At each end of its travel, the piston of a small actuator must be cushioned if it overruns its stroke at 180 mm/s with 10 kg attached, which together with the motor's rotor means about 0.4 J and perhaps 1.7 kN. The cushion sits against the piston's face, taken as zero, on a cone that widens from 15.17 mm there to 15.95 mm at 0.8 mm; in front a 15.95 mm rod continues from the cone, at the rear the metal ends with it. The bore around is 22 mm, the flat stop face stands 2.5 mm from the piston's face at the end of the normal stroke and must not be touched there, and one product needs two, so 6,000 a year, in light grease.

Both ends have the same cone, so one ring serves both. It is moulded in TPU, which takes repeated blows and stretches over the cone without tools or glue.

The bore copies the cone, 0.25 mm smaller: 14.92 mm at the piston's face, opening to 15.7 mm. The narrow lip snaps in behind the wide end of the cone and keeps the ring from creeping off.

At 1.5 mm thick it leaves 1 mm free at the end of the stroke. Its outside is 20 mm, so it has 1 mm all round to bulge into when squeezed. The face that meets the stop is 121 mm², which makes 14 MPa at 1.7 kN. At the rear it stands 0.7 mm beyond the metal cone, and after that much squeeze metal meets the stop. At both ends the soft travel is shorter still: TPU hardly changes its volume, and the ring's 188 mm³ fill the bore round the cone after about 0.5 mm, from where it turns hard. Whether it absorbs the full blow within that needs a test. The gate is on the rim, away from both faces.

The model, in CadQuery:

```python
"""Bumper."""

import cadquery as cq

SPIGOT_PLAY = 0.03  # taken off the piston's mouth to give the cone's narrow end
ROD_NOMINAL = 16
ROD_D = ROD_NOMINAL - 0.05
PISTON_HUB = 0.8  # length of the cone that holds each bumper
PISTON_MOUTH = 15.2
BUMPER_D, BUMPER, BUMPER_GRIP = 20, 1.5, 0.25
BARB_ROOT = PISTON_MOUTH - SPIGOT_PLAY  # the cone's narrow end, at the piston's face

root_r = (BARB_ROOT - BUMPER_GRIP) / 2
bore_r = (ROD_D - BUMPER_GRIP) / 2

# half section, x is the radius and y the height
bumper = (
    cq.Workplane("XZ")
    .moveTo(root_r, 0)
    .lineTo(BUMPER_D / 2, 0)
    .lineTo(BUMPER_D / 2, BUMPER)
    .lineTo(bore_r, BUMPER)
    .lineTo(bore_r, PISTON_HUB)
    .close()
    .revolve(360, (0, 0, 0), (0, 1, 0))
)

result = bumper
```
